A forklift attachment slides onto the truck's forks by two box-section tubes, 168.3 mm wide and 66.7 mm high inside. Each tube needs a stop near its front end, so that long forks cannot run out under the turning arm and the drum ahead. The forks are 100 to 150 mm wide and up to 50 mm thick, and may lie anywhere across the tube. They are pushed in at crawling speed. An owner whose forks are slightly too long must be able to remove the stop with a hammer and bar. It lives in dirt and wet, and 300 are needed a year.

The stop has to catch a fork tip, yet come out by hand. A flat plate of S235, 65 mm wide and 6.35 mm thick, stands across the middle of the tube. A 100 mm fork pushed hard against one side wall still overlaps it by about 48 mm, so full width isn't needed, and the open sides let water and dirt out.

It is 65.5 mm high, 1.2 mm less than the tube's inside, so it slips in without fitting and stands on the floor. It is laser-cut, held only by tack welds and coated with the tube. The tacks are what a hammer breaks. They have no rated strength, so a hard ram may break them too.

The model, in CadQuery:

```python
"""Knock-out spacer."""

import cadquery as cq

STRAP_T = 6.35
TUBE_H = 76.2
TUBE_WALL = 4.763
KNOCK_OUT_W = 65
KNOCK_OUT_GAP = 1.2

length = KNOCK_OUT_W
width = TUBE_H - 2 * TUBE_WALL - KNOCK_OUT_GAP
t = STRAP_T
r = 2

result = (
    cq.Workplane("XY")
    .box(length, width, t, centered=(False, True, False))
    .edges("|Z")
    .fillet(r)
)
```
